Where a motor coil turns round the end of its steel tooth, it needs something smooth and insulating to bend over and to keep it in place. Design that piece; it goes on both ends of twelve teeth, 144,000 a year.

Take the end face of the core as the datum and measure outward from the motor's axis along the tooth. The tooth is 10 mm wide and free for winding from 39.5 to 52 mm. The core's bore is at 37 mm, and the rotor turns inside it. A 2.5 mm hole in the core at 55 mm is there for locating. The wire is 1 mm, wound under tension by a 2.4 mm needle that passes between neighbouring teeth, 30 degrees apart. The coil builds up to 7 mm deep at its outer end. A circuit board lies 14 mm above the core. The winding may reach 140 °C, and the whole end is later cast in resin.

I mould it in flame-retardant PBT with 30% glass, which stays stiff under the wire's pull when warm.

The wire bends over a saddle as wide as the tooth and 5 mm high, with 3 mm radii, three times the wire's diameter. Saddle and coil together reach 12 mm, so flanges 14 mm high keep the turns in and carry the board. The inner flange starts 38 mm from the axis, 1 mm outside the bore. It is 16.5 mm wide, which leaves about 3.7 mm to the next cap for the needle. The outer flange can be 23 mm wide.

The saddle is hollow underneath, with 1.3 mm walls, close to the rest, so it cools evenly. A foot runs out behind the outer flange and carries a tapered peg, 2.3 mm at its root and 4 long, for the locating hole. The mould parts at the face that lies on the core, and everything drafts away from it.

The part in CadQuery (millimetres):

```python
"""Tooth cap."""

import math
import cadquery as cq

CAST_R = 0.6
DRAFT = 1
TOOTH_WIDTH = 10
SHOE_AT = 39.5
YOKE_AT = 52
PEG_AT, PEG_HOLE, PEG_LENGTH = 55, 2.5, 4
CAP_WALL, CAP_HEIGHT, CROWN_HEIGHT, CROWN_R, CAP_INNER_WIDTH, CAP_OUTER_WIDTH = 1.3, 14, 5, 3, 16.5, 23


def slope(degrees):
    return math.tan(math.radians(degrees))


def drafted(x0, x1, width, height, draft):
    """A rib, boss or core that starts at z = 0 and narrows along its height."""
    return (
        cq.Workplane("XY", origin=((x0 + x1) / 2, 0, 0))
        .rect(x1 - x0, width)
        .extrude(height, taper=draft)
    )


def crown(inset, start, end):
    """The saddle that the wire bends over, from start to end along the tooth."""
    half, top = TOOTH_WIDTH / 2 - inset, CROWN_HEIGHT - inset
    lean = top * slope(DRAFT)
    return (
        cq.Workplane("YZ", origin=(start, 0, 0))
        .polyline([(-half, 0), (half, 0), (half - lean, top), (lean - half, top)])
        .close()
        .extrude(end - start)
        .edges("|X and >Z")
        .fillet(CROWN_R - inset)
    )


cap_outside = (
    crown(0, SHOE_AT - CAP_WALL / 2, YOKE_AT + CAP_WALL / 2)
    .union(drafted(SHOE_AT - CAP_WALL - 0.2, SHOE_AT, CAP_INNER_WIDTH, CAP_HEIGHT, 0.6))
    .union(drafted(YOKE_AT, YOKE_AT + CAP_WALL + 0.2, CAP_OUTER_WIDTH, CAP_HEIGHT, 0.6))
    .union(drafted(YOKE_AT + CAP_WALL / 2, PEG_AT + 2, 6, CAP_WALL, DRAFT))
)

cavity = crown(CAP_WALL, SHOE_AT, YOKE_AT).intersect(
    drafted(SHOE_AT, YOKE_AT, TOOTH_WIDTH, CROWN_HEIGHT, DRAFT)
)

peg_r = (PEG_HOLE - 0.2) / 2
peg = (
    cq.Workplane("XZ", origin=(PEG_AT, 0, 0))
    .polyline([(0, 0), (peg_r, 0), (peg_r - PEG_LENGTH * slope(DRAFT), -PEG_LENGTH), (0, -PEG_LENGTH)])
    .close()
    .revolve(360, (0, 0, 0), (0, 1, 0))
    .faces("<Z")
    .edges()
    .fillet(CAST_R)
)

result = cap_outside.cut(cavity).union(peg)
```
